- Keeps a loose tray frame from sliding forward on the floor of a glove box.
- Datum: depth from the side walls' lower front corners; width from the centre line.
- The frame stands on two side boards, each 10 mm thick, with their front edges at a depth of 64 mm. Their middles are 295 mm left and 273 mm right of centre. One stop serves each board; about 1 mm of play is welcome.
- The frame's front board starts 26 mm above the floor.
- A soft 6 mm hose crosses in front, its middle at a depth of 36 mm, and must not be pinched.
- The left wall is 14 mm from the middle of the left board.
- A hand may push the frame with 50 N.
- The acrylic floor holds gas and may not be drilled. It is wiped with mild detergent or dilute peroxide.
- Two per cabinet: 300 a year.

A small block cemented to the floor is enough here, and it leaves the gas boundary whole. It is acrylic, so it takes the same solvent cement as the floor, and it is routed from 10 mm sheet.

The block is 20 x 20 mm and 10 mm high. Across the board, 20 mm covers its 10 mm thickness with 5 mm over on each side, so the block need not be placed exactly, and the left one still clears the wall by 4 mm. From front to back it fills depths 43 to 63 mm: 1 mm short of the board, and 4 mm behind the hose.

A push of 50 N on one stop puts 50 / 400 = 0.13 MPa of shear on the cement, which is little. The 10 mm height gives the board a full face to meet and stays 16 mm below the frame's front board. A plain block also has no recess to hold dirt.

The part in CadQuery (millimetres):

```python
"""Tray stop. The origin is the middle of its lower rear edge, at a depth of 63 mm; y runs to the rear, z up."""

import cadquery as cq

THICK = 10
TRAY_STOP = 20

result = (
    cq.Workplane("XY")
    .center(0, -TRAY_STOP / 2)
    .rect(TRAY_STOP, TRAY_STOP)
    .extrude(THICK)
)
```
